Top plate of a tracked teaching robot, holding its electronics and the servo that turns its head. Positions in mm from the plate's centre, x forward, y left.

- Held on M3 posts at (±57, ±40); also rests on two 5 mm pillars at (14.4, ±30.8).
- Computer posts: M2.5 at x −59 and −10, y ±29.
- Controller posts: M3 at x 19.5 and 39.5, y ±25.4.
- Power board: M3 at (−10, ±12.6); its front edge is at x 4.2.
- Servo posts: M2 at (57, −8.4) and (57, 19.6).
- An M5 toggle and an M8 charging socket, within reach at the right front.
- Wires come up from below under the computer, just ahead of the power board, and under the controller near x 22.
- Later versions have 50 mm wheels at mid-length, inner faces at y ±46.
- A hand presses with 30 N anywhere.
- 500 a year, used indoors.

The plate sits among bare solder joints and must pass many wires, so it is 1.6 mm copper-free FR4, drilled and routed to 128 x 106 mm.

Slots 4.5 mm wide let the wires through: one 60 mm long at x −22, and two 40 mm long at x 7.3 and 22. A fourth, 60 mm long, lies at x −46.7. Side notches 58 x 7.7 mm leave the space above the wheels open.

The narrowest section is at x −22, where notches and slot leave 106 − 15.4 − 60 = 30.6 mm. From the rear posts to the pillars is 71.4 mm, so a 30 N push there gives 30 × 71.4 / 4 = 536 N·mm on 13 mm³, or 41 MPa. If the strip on one side takes it all, that is 82 MPa, which glass-epoxy still bears easily.

The toggle and socket get 5.2 and 8.2 mm holes, clear of the controller's posts. Thirteen 2.8 mm holes are spare; two of them lie over the pillars.

The part in FreeCAD (millimetres):

```python
"""Upper deck."""

import FreeCAD as App
import Part
from FreeCAD import Vector

DECK_L, DECK_W, DECK_T, CORNER_X, CORNER_Y = 128, 106, 1.6, 10, 13
NOTCH_L, NOTCH_DEPTH = 58, 7.7
NOTCH_R = 1.2  # left by the router
POST_X = 57
POST_Y = 40
SLOT_W = 4.5
SLOTS = {"rear": (-46.7, 60), "computer": (-22, 60), "power": (7.3, 40), "controller": (22, 40)}  # x, length
CLEAR = {2: 2.2, 2.5: 2.8, 3: 3.2}
PILLAR_AT = (14.4, 30.8)  # the middle of the upper deck rests on two pillars
UPPER_SPARE_HOLES = [(-54.3, 32.7), (-34.5, 25.5), (-15, 25.5), (-10, 17.7), PILLAR_AT, (34.2, 25.5)]  # on both sides
UPPER_ODD_HOLE = (2.5, -25.5)
SWITCH_AT = (25, -38.2)
SWITCH_HOLE = 5.2
JACK_AT = (41.8, -37.8)
JACK_HOLE = 8.2
PI_X = -34.5
PI_HOLES = (49, 58)
CONTROLLER_X = 29.5
CONTROLLER_HOLES = (20, 50.8)
POWER_X = -10
POWER_SCREW_Y = 12.6
SERVO_L = 23
SERVO_END = 5.9
LUG_PITCH = 28
SERVO_MID = SERVO_L / 2 - SERVO_END
LUG_HOLES = (SERVO_MID - LUG_PITCH / 2, SERVO_MID + LUG_PITCH / 2)
PAN_X = 57
SIDES = (-1, 1)


def grid(centre, dx, dy):
    return [(centre[0] + i * dx / 2, centre[1] + j * dy / 2) for i in SIDES for j in SIDES]


def both_sides(points):
    return [(x, side * y) for x, y in points for side in SIDES]


CORNER_POSTS = grid((0, 0), 2 * POST_X, 2 * POST_Y)
PI_POSTS = grid((PI_X, 0), *PI_HOLES)
NYLON_POSTS = grid((CONTROLLER_X, 0), *CONTROLLER_HOLES)
SERVO_POSTS = [(PAN_X, y) for y in LUG_HOLES]
POWER_SCREWS = both_sides([(POWER_X, POWER_SCREW_Y)])
UPPER_HOLES = {CLEAR[2]: SERVO_POSTS, CLEAR[2.5]: PI_POSTS + both_sides(UPPER_SPARE_HOLES) + [UPPER_ODD_HOLE], CLEAR[3]: CORNER_POSTS + NYLON_POSTS + POWER_SCREWS,
               SWITCH_HOLE: [SWITCH_AT], JACK_HOLE: [JACK_AT]}


def deck_blank():
    x, y = DECK_L / 2, DECK_W / 2
    points = [(x, CORNER_Y - y), (x, y - CORNER_Y), (x - CORNER_X, y), (CORNER_X - x, y),
              (-x, y - CORNER_Y), (-x, CORNER_Y - y), (CORNER_X - x, -y), (x - CORNER_X, -y)]
    outline = Part.makePolygon([Vector(px, py, 0) for px, py in points + points[:1]])
    blank = Part.Face(outline).extrude(Vector(0, 0, DECK_T))
    notches = []
    for middle in (y, -y):  # room for the large wheels of other layouts
        notch = Part.makeBox(NOTCH_L, 2 * NOTCH_DEPTH, DECK_T, Vector(-NOTCH_L / 2, middle - NOTCH_DEPTH, 0))
        upright = [e for e in notch.Edges if e.BoundBox.ZLength > DECK_T / 2]
        notches.append(notch.makeFillet(NOTCH_R, upright))
    return blank.cut(notches)


def slot(x, length):
    r = SLOT_W / 2
    y = length / 2 - r
    a, b = Vector(x + r, -y, 0), Vector(x + r, y, 0)
    c, d = Vector(x - r, y, 0), Vector(x - r, -y, 0)
    edges = [Part.LineSegment(a, b).toShape(),
             Part.Arc(b, Vector(x, y + r, 0), c).toShape(),
             Part.LineSegment(c, d).toShape(),
             Part.Arc(d, Vector(x, -y - r, 0), a).toShape()]
    return Part.Face(Part.Wire(edges)).extrude(Vector(0, 0, DECK_T))


holes = UPPER_HOLES
slots = SLOTS.values()

cutters = [Part.makeCylinder(d / 2, DECK_T, Vector(x, y, 0)) for d, places in holes.items() for x, y in places]
cutters += [slot(x, length) for x, length in slots]
deck = deck_blank().cut(cutters)

result = deck
Part.show(result)
```
